Customers bolt their load to this turning face of a rotary table, with six M4 screws on Ø40, two 4 mm pins on Ø35 midway between screws, and an 8 mm air line through the middle. Depths run from the load face: the shaft's joint face lies at 7 mm, with a Ø20 recess 2.8 mm deep, six M4 threads on Ø50 and a 3 mm pin on Ø35 that stands up 3 mm, in line with one of these threads; the fixed housing's top lies at 5 mm, with a Ø70.4 opening to be covered against a 1 mm wire, and fixed screw heads on Ø64 in that opening reach up to 7.5 mm. It carries 700 N, 20 N m of tilt and 5.8 N m at up to 1,700 rpm, may run out by 15 µm, is handled daily in dry rooms, and is made 1,000 times a year.

A bare face that is handled daily should not rust, so this is stainless steel, in the free-cutting grade 303. It is turned from a sawn blank and drilled, and both joint faces are ground. The spigot is ground to its own shaft's recess with 0.005 mm of play, to keep the runout small.

The Ø72 rim overlaps the housing's opening and runs 0.5 mm above it, which shuts out a 1 mm wire. Below, a Ø62 boss reaches the shaft and passes 0.5 mm over the fixed screw heads.

The shaft's screws are turned 30° from the load's. In line, the circles are only 5 mm apart, and an 8 mm counterbore would cut into an M4 thread. The counterbores are 4 mm deep, so 2.8 mm low heads stay 1.2 mm under the face.

The load threads run through all 7 mm, and the shaft closes them below. The load sits on a raised Ø60 pad.

The model, in FreeCAD:

```python
"""Output flange. Heights count up from the table's base, so the load face lies at z = 75."""

import FreeCAD as App
import Part
from FreeCAD import Vector
from math import cos, dist, radians, sin

HEIGHT = 75
CLEARANCE = {2: 2.4, 2.5: 2.9, 3: 3.4, 4: 4.5, 5: 5.5}
PAIRED_FIT = 0.005  # comes off a pilot that is ground to its ground recess
EDGE = 0.3  # broken edges, and the mouths of the customer's holes
LEAD_IN = 0.5
PIN_D = 3
PIN_PLAY = 0.1
MARK_DEPTH, MARK_CORNER = 0.2, 0.5  # engraved
FLANGE_D, RIM_Z, RIM_TOP = 72, 70.5, 74.5
PAD_D = 60
DISH_D, DISH_DEPTH = 25, 0.3
BORE_D = 10
BOLT_CIRCLE, BOLTS, BOLT_ANGLE, BOLT_THREAD = 50, 6, 30, 4
COUNTERBORE_D, BOLT_SEAT_Z = 8, 71
LOAD_CIRCLE, LOAD_HOLES, LOAD_THREAD = 40, 6, 4
DOWEL_CIRCLE, DOWEL_D, DOWEL_ANGLE, CLOCK_ANGLE = 35, 4, 90, 30
FLANGE_MARK, FLANGE_MARK_ANGLE = (35.9, 30.5, 6.8), 270
BOSS_D = 62
PILOT_D, PILOT_Z = 20, 65.5
HEAD_TOP = 68
FLANGE_UNDERSIDE = [(PILOT_D - PAIRED_FIT, PILOT_Z, LEAD_IN), (PILOT_D - PAIRED_FIT, HEAD_TOP), (BOSS_D, HEAD_TOP, EDGE), (BOSS_D, RIM_Z), (FLANGE_D, RIM_Z, EDGE)]
FLANGE_FACE = [(FLANGE_D, RIM_TOP, 0.2), (PAD_D, RIM_TOP), (PAD_D, HEIGHT)]
FLANGE_DISH = [(DISH_D, HEIGHT), (DISH_D, HEIGHT - DISH_DEPTH), (BORE_D, HEIGHT - DISH_DEPTH, 0.2)]


def polar(radius, angle, across=0):
    """The point at a radius and an angle, and so far across that ray."""
    a = radians(angle)
    return radius * cos(a) - across * sin(a), radius * sin(a) + across * cos(a)


def polar_points(radius, count, start=0):
    return [polar(radius, start + k * 360 / count) for k in range(count)]


def chamfered(corners):
    """The points (radius, height) of a closed turned outline, with its chamfers cut."""
    points = [(d / 2, z) for d, z, *_ in corners]
    outline = []
    for k, (here, corner) in enumerate(zip(points, corners)):
        if len(corner) == 2:
            outline.append(here)
            continue
        for other in (points[k - 1], points[(k + 1) % len(points)]):
            outline.append(tuple(a + (b - a) * corner[2] / dist(here, other) for a, b in zip(here, other)))
    return outline


def half_section(corners):
    points = [Vector(r, 0, z) for r, z in chamfered(corners)]
    return Part.Face(Part.makePolygon(points + points[:1]))


def hole(d, point, bottom=PILOT_Z):
    return Part.makeCylinder(d / 2, HEIGHT - bottom, Vector(*point, bottom))


def mouth(d, point):
    """The chamfer on a hole of that diameter."""
    return Part.makeCone(d / 2, d / 2 + EDGE, EDGE, Vector(*point, HEIGHT - EDGE))


def mark_corners(mark, angle):
    tip, base, width = mark
    return [polar(tip, angle), polar(base, angle, width / 2), polar(base, angle, -width / 2)]


def index_mark(mark, angle, top):
    points = [Vector(x, y, top - MARK_DEPTH) for x, y in mark_corners(mark, angle)]
    triangle = Part.Face(Part.makePolygon(points + points[:1])).extrude(Vector(0, 0, MARK_DEPTH))
    upright = [e for e in triangle.Edges if abs(e.Vertexes[0].Z - e.Vertexes[-1].Z) > MARK_DEPTH / 2]
    return triangle.makeFillet(MARK_CORNER, upright)


section = half_section(FLANGE_UNDERSIDE + FLANGE_FACE + FLANGE_DISH + [(BORE_D, PILOT_Z)])
flange = section.revolve(Vector(0, 0, 0), Vector(0, 0, 1), 360)

holes, recesses = [], []
for point in polar_points(BOLT_CIRCLE / 2, BOLTS, BOLT_ANGLE):
    holes.append(hole(CLEARANCE[BOLT_THREAD], point))
    recesses.append(hole(COUNTERBORE_D, point, BOLT_SEAT_Z))
for point in polar_points(LOAD_CIRCLE / 2, LOAD_HOLES):  # the load's screws
    holes.append(hole(LOAD_THREAD, point))
    recesses.append(mouth(LOAD_THREAD, point))
for point in polar_points(DOWEL_CIRCLE / 2, 2, DOWEL_ANGLE):  # the load's pins, H7
    holes.append(hole(DOWEL_D, point))
    recesses.append(mouth(DOWEL_D, point))
holes.append(hole(PIN_D + PIN_PLAY, polar(DOWEL_CIRCLE / 2, CLOCK_ANGLE)))
flange = flange.cut(holes).cut(recesses)

flange = flange.cut(index_mark(FLANGE_MARK, FLANGE_MARK_ANGLE, RIM_TOP))

result = flange
Part.show(result)
```
